An onboard computer gives off 8 W and needs cooling in air of up to 45 °C. Datum: the processor's centre in plan, z 0 at the top of a 20 × 20 mm thermal pad; x points aft.

Four posts end at z 0, at (-13, ±21) and (14, ±21), for 2.2 mm thread-forming screws. A 25 mm square fan stands with its face at x 22 and its centre at z 10, and blows forward. The heads of its two screws, at y ±10 and z 0, stand 1.8 mm forward of that face. In front is a wall with a vent 33 mm wide, from z 2.5 to 21.5. The wall's inner face is at x -22.2 at z 0 and leans aft by 28° from the vertical. Ribs close the space above z 21.5. Cables pass on both sides beyond y ±22, above z 7.

The aircraft shakes, but the part carries only itself. Plan for 400 a year.

Air runs straight from fan to vent, so every section across the flow can be the same. That suits a finned 6063 extrusion, sawn to length and drilled.

Twelve fins, 1 mm thick at 2.75 mm pitch, span 31 mm, which matches the 33 mm vent. They rise to z 21, 0.5 mm under the ribs, so little air escapes over them. The front end is sawn at 28° and follows the leaning wall about 0.5 mm behind it. A square end would either hit the wall at the top or waste length at the base, which is 41.7 mm long. The aft end stops 2 mm from the fan, but only 0.2 mm from its screws' heads, so the base may be sawn a little shorter than 41.7 mm but no longer.

The fins offer about 0.016 m². Assuming 30 W/m²K, 8 W lifts them 8 / (30 × 0.016) = 17 K above the air, to be tested.

The 2.5 mm base spreads the heat from the pad and extends to y ±24.5, where four 2.6 mm holes meet the posts clear of the fins.

The model, in CadQuery:

```python
"""Heat sink. The processor's centre lies at x -93 here; y and z are the brief's."""

import math
import cadquery as cq

CLEAR = {1.6: 1.8, 2: 2.4, 2.2: 2.6, 2.5: 2.9, 3: 3.2}  # clearance hole by screw
VENT_LEAN = 28
HEAT_SINK_X = (-114.7, -73)
HEAT_SINK_HALF = 24.5
HEAT_SINK_BASE = 2.5
HEAT_SINK_H = 21
HEAT_FINS, HEAT_FIN_T, HEAT_FIN_PITCH, HEAT_SINK_HOLES = 12, 1, 2.75, [(-106, -21), (-79, -21)]


def mirrored(points):
    """Each port point, followed by its twin to starboard."""
    return [q for p in points for q in (p, (p[0], -p[1], *p[2:]))]


FAR = 200


def heat_sink_section():
    fins = [(k - (HEAT_FINS - 1) / 2) * HEAT_FIN_PITCH for k in range(HEAT_FINS)]
    comb = [p for y in fins for p in ((y - HEAT_FIN_T / 2, HEAT_SINK_BASE), (y - HEAT_FIN_T / 2, HEAT_SINK_H), (y + HEAT_FIN_T / 2, HEAT_SINK_H), (y + HEAT_FIN_T / 2, HEAT_SINK_BASE))]
    return [(HEAT_SINK_HALF, 0), (-HEAT_SINK_HALF, 0), (-HEAT_SINK_HALF, HEAT_SINK_BASE), *comb, (HEAT_SINK_HALF, HEAT_SINK_BASE)]


start, end = HEAT_SINK_X
sink = cq.Workplane("YZ", origin=(start, 0, 0)).polyline(heat_sink_section()).close().extrude(end - start)

lean = (
    cq.Workplane("XZ")
    .polyline([(start, 0), (start + HEAT_SINK_H * math.tan(math.radians(VENT_LEAN)), HEAT_SINK_H), (start, HEAT_SINK_H)])
    .close()
    .extrude(FAR, both=True)
)
holes = (
    cq.Workplane("XY")
    .pushPoints(mirrored(HEAT_SINK_HOLES))
    .circle(CLEAR[2.2] / 2)
    .extrude(HEAT_SINK_BASE)
)

result = sink.cut(lean).cut(holes)
```
